A camera head turns endlessly about a fixed upright axle. Please design that axle; 100 a year.

Heights are from the floor of the cast base it stands on.
- Base: pilot hole 20 across, 5.5 deep; four M5 screws from below on a 40 circle.
- Seal 24 x 32 x 5, from 12.5 to 17.5.
- Bearings 20 x 32 x 7, from 19 and from 60, with a spacer between their inner rings. The lower one's inner ring needs a shoulder; a locknut M20 x 1, from 86 to 92, clamps the stack.
- Fixed worm wheel: bore 20, key 6 x 6 x 16 centred at 77. It holds 10 N m at most.
- Slip ring: its 7.8 mm rotor hangs down the axle's middle. A lug, 2.6 wide and 2.5 high with its top at 95, reaches 7 from the axis and must not turn. Twelve wires, a bundle of 4, go down and leave sideways into the base.

The camera's weight puts 3.8 N m on the axle, three times that in a jolt. Damp reaches the seal.

A seal lip runs on this part in damp air, and a coating there would wear through. So it is turned from 303 stainless bar and left bare.

At the foot, a 5 mm pilot centres it and a flange of 54 x 8 takes the four M5 threads. Above it a land of 24 carries the seal. The land's end is eased to 23, which leads the lip on and forms the lower bearing's shoulder. The rest is 20 across, up to the M20 x 1 thread at the top.

A 9 mm bore lets the rotor hang free. A notch 3 wide and 3 deep in the top holds its lug, and a slot 6 wide through the foot lets the wires out. The slot is then sealed with silicone round the wires; left open, it would let damp up the bore and past the seal.

Bending is greatest at the shoulder: 3 x 3.8 = 11.4 N m on a tube of 20 over 9 (753 mm³) gives 15 MPa before the corner's notch effect. The keyway is 3.5 deep and leaves 2 mm over the bore.

The part in CadQuery (millimetres):

```python
"""Spindle. The fixed, hollow pan axle; a notch in its top holds the slip ring's rotor, whose wires leave by a slot in its foot. The floor of the base lies at z = 609"""

import cadquery as cq

KEY_DEPTH = 3.5
MOUNT_Z = 600
BASE_FLOOR = 9
TABLE_Z = 666
PLATE_T = 10
PLATE_TOP = TABLE_Z + PLATE_T
HEAD_SHAFT = 20
LOWER_BEARING_Z = 628
SPINDLE_FLANGE = (54, 8)
SPINDLE_PCD = 40
SPINDLE_TOP = 704
SPINDLE_BORE = 9
SPINDLE_PILOT, SPINDLE_NOTCH, WIRE_SLOT, WIRE_SLOT_ANGLE = 5, (3, 3), (6, 14), 45  # notch for the slip ring's lug and slot for its wires, each wide and deep
SPINDLE_LAND, SPINDLE_LEAD_IN = 24, (0.5, 1.5)  # the seal's land, whose end is the lower 6804's shoulder, and the lip's lead-in, wide and long
BLOCK_HALF = 14
WHEEL_HUB = (36, 8)
WHEEL_KEY = (6, 16)
TIGHT = 0.02  # interference of the key in its P9 way


def keyway(key, floor, z):
    """For a key DIN 6885 A on the +y side of a shaft."""
    plane = cq.Plane(origin=(0, floor, z), xDir=(0, 0, 1), normal=(0, 1, 0))
    return cq.Workplane(plane).slot2D(key[1], key[0] - TIGHT).extrude(key[0])


SPINDLE_Z = MOUNT_Z + BASE_FLOOR
SPINDLE_FOOT = SPINDLE_Z - SPINDLE_PILOT
WHEEL_KEY_AT = BLOCK_HALF - WHEEL_HUB[1] / 2  # the key's middle, from PLATE_TOP, the upper bearing's top face


def spindle_profile():
    """The outside, from the pilot up."""
    r, land, top = HEAD_SHAFT / 2, SPINDLE_LAND / 2, SPINDLE_Z + SPINDLE_FLANGE[1]
    return [(9.5, SPINDLE_FOOT), (9.98, SPINDLE_FOOT + 0.5), (9.98, SPINDLE_Z), (SPINDLE_FLANGE[0] / 2, SPINDLE_Z), (SPINDLE_FLANGE[0] / 2, top), (land, top),
            (land, LOWER_BEARING_Z - SPINDLE_LEAD_IN[1]), (land - SPINDLE_LEAD_IN[0], LOWER_BEARING_Z), (r, LOWER_BEARING_Z), (r, SPINDLE_TOP - 0.8), (r - 0.8, SPINDLE_TOP)]


part = (
    cq.Workplane("XZ")
    .polyline([(SPINDLE_BORE / 2, SPINDLE_FOOT), *spindle_profile(), (SPINDLE_BORE / 2, SPINDLE_TOP)])
    .close()
    .revolve(360, (0, 0, 0), (0, 1, 0))
)

screw_holes = (
    cq.Workplane("XY", origin=(0, 0, SPINDLE_Z))
    .polarArray(SPINDLE_PCD / 2, 0, 360, 4)
    .circle(5 / 2)  # M5
    .extrude(SPINDLE_FLANGE[1])
)
wire_slot = (
    cq.Workplane("XY", origin=(0, 0, SPINDLE_FOOT))
    .box(SPINDLE_FLANGE[0], *WIRE_SLOT, centered=(False, True, False))
    .rotate((0, 0, 0), (0, 0, 1), WIRE_SLOT_ANGLE)
)
notch = (
    cq.Workplane("XY", origin=(0, 0, SPINDLE_TOP - SPINDLE_NOTCH[1]))
    .box(SPINDLE_NOTCH[0], HEAD_SHAFT, SPINDLE_NOTCH[1], centered=(True, False, False))
)

result = (
    part.cut(screw_holes)
    .cut(wire_slot)
    .cut(notch)
    .cut(keyway(WHEEL_KEY, HEAD_SHAFT / 2 - KEY_DEPTH, PLATE_TOP + WHEEL_KEY_AT))
)
```
